Between the chamber and the exhaust space of a cold-gas unit sits an insert that guides 26 g/s of nitrogen inward. Four nozzles downstream, with 19.6 mm² of throat in all, must stay in control of the flow. The insert rests on the floor of a 20 mm seat, the datum; the seat is 8 mm deep and opens through its floor into a 13 mm exhaust space. A 3 mm plate with a 16 mm hole then lies across the seat's mouth and must keep the insert in. Gas comes from the plate's side at about 6 bar absolute, up to some 17 while purging. Five a year, in damp surroundings.

To leave control to the nozzles downstream, the throat must be clearly larger than their 19.6 mm². I take 6 mm, which has 28.3 mm². A cone from 14 mm leads the gas in, and a bell opens to 10 mm over 6.5 mm, inside the 13 mm exhaust space.

The gas presses the insert onto its floor, so it needs no thread. The body is 19.95 mm across and 8 mm long, flush with the seat's mouth. There it steps down to a 15.9 mm nose, which passes through the plate and stands 1 mm proud. The plate lies over the step and keeps the insert in. I turn it from 316 bar in two chuckings: seat, throat and bell first, then nose and inlet. A 0.6 mm chamfer at the foot finds the bore.

The model, in CadQuery:

```python
"""Primary nozzle."""

import cadquery as cq

FIT = 0.05  # small running and locating fits, off the shaft
SLIP = 0.1  # large pilots, split seats and brazing gaps
EDGE, SMALL_EDGE, LEAD_IN = 0.3, 0.2, 0.6
FLOOR_X = 16
EXHAUST_X = 8
PRIMARY_D = 20  # seat of the primary nozzle
PRIMARY_THROAT, PRIMARY_INLET, PRIMARY_EXIT, PRIMARY_NOSE, PRIMARY_BELL_L, PRIMARY_THROAT_L = 6, 14, 10, 16, 6.5, 1.5
PLATE_T = 3

PRIMARY_SHOULDER = FLOOR_X - EXHAUST_X
PRIMARY_L = PRIMARY_SHOULDER + PLATE_T + 1
PRIMARY_INSIDE = [(PRIMARY_EXIT, 0), (PRIMARY_THROAT, PRIMARY_BELL_L), (PRIMARY_THROAT, PRIMARY_BELL_L + PRIMARY_THROAT_L), (PRIMARY_INLET, PRIMARY_L)]

bore = (
    cq.Workplane("XZ")
    .polyline([(0, 0)] + [(d / 2, z) for d, z in PRIMARY_INSIDE] + [(0, PRIMARY_L)])
    .close()
    .revolve(360, (0, 0, 0), (0, 1, 0))
)

nozzle = (
    cq.Workplane("XY")
    .circle((PRIMARY_D - FIT) / 2)
    .extrude(PRIMARY_SHOULDER)
    .faces("<Z").edges().chamfer(LEAD_IN)
    .faces(">Z").edges().chamfer(SMALL_EDGE)
    .faces(">Z").workplane()
    .circle((PRIMARY_NOSE - SLIP) / 2)
    .extrude(PRIMARY_L - PRIMARY_SHOULDER)
    .faces(">Z").edges().chamfer(EDGE)
    .cut(bore)
)

result = nozzle
```
